We need a rod that makes the two wheels of a steered axle turn together. It joins two bought ball ends whose centres are 182 mm apart with the wheels straight. Each has an M4 female thread, 9.5 mm deep, that opens 18 mm from the ball's centre. The steering servo can push or pull through the rod with 180 N before its overload spring gives. Keep within 3.5 mm of the line between the balls: a bracket lies just below it, a screw head swings above, and the axle's case comes close behind at full lock. Stones and water get at it. Yearly need: 10.

Pushing is the hard case, because a slim rod buckles before it crushes. I take 5 mm bar in 303 stainless. Over 182 mm it buckles at π² × 193,000 × 30.7 / 182² = 1.8 kN, ten times the servo's push, and it stays 1 mm inside the room allowed. Stainless needs no coating that stones would chip.

Both ends are turned down and threaded M4 for 9 mm, including a 1.5 mm relief, so they enter the ball ends fully without touching the bottom. The 5 mm shank between them is 146 mm long, and its shoulders meet the mouths of the ball ends when the balls are 182 mm apart. That sets the length without measuring. The whole rod is 164 mm long.

CAD program (CadQuery, mm):

```python
"""Tie rod."""

import math
import cadquery as cq

PITCH = {2: 0.4, 2.5: 0.45, 3: 0.5, 4: 0.7, 5: 0.8, 6: 1, 6.35: 1.27}
KING_X = 84
ARM = (7, -32)
ROD_END, ROD_THREAD = 18, 9


def chamfered(profile):
    """A turned section from corners (radius, z) or (radius, z, chamfer)."""
    points = []
    for before, corner, after in zip([profile[-1], *profile], profile, [*profile[1:], profile[0]]):
        if len(corner) == 2:
            points.append(corner)
            continue
        for other in (before, after):
            share = corner[2] / math.dist(other[:2], corner[:2])
            points.append(tuple(c + (o - c) * share for c, o in zip(corner[:2], other)))
    return points


def turn(profile):
    """Revolves a section about the z axis."""
    return cq.Workplane("XZ").polyline(chamfered(profile)).close().revolve(360, (0, 0, 0), (0, 1, 0))


def stud(d, shoulder, tip):
    """The corners of a turned thread from its shoulder to its tip, with relief and chamfer."""
    way, p = math.copysign(1, tip - shoulder), PITCH[d]
    root, relief = round(d / 2 - 0.7 * p, 2), 1.5 if d < 6 else 2
    return [(root, shoulder), (root, shoulder + way * relief), (d / 2, shoulder + way * relief), (d / 2, tip, round(0.7 * p, 2)), (0, tip)]


def link(d, centres):
    """A rod between two ball ends, along z from the first ball."""
    return [*stud(4, ROD_END, ROD_END - ROD_THREAD)[::-1], (d / 2, ROD_END, 0.3), (d / 2, centres - ROD_END, 0.3), *stud(4, centres - ROD_END, centres - ROD_END + ROD_THREAD)]


profile = link(5, 2 * (KING_X + ARM[0]))

result = turn(profile)
```
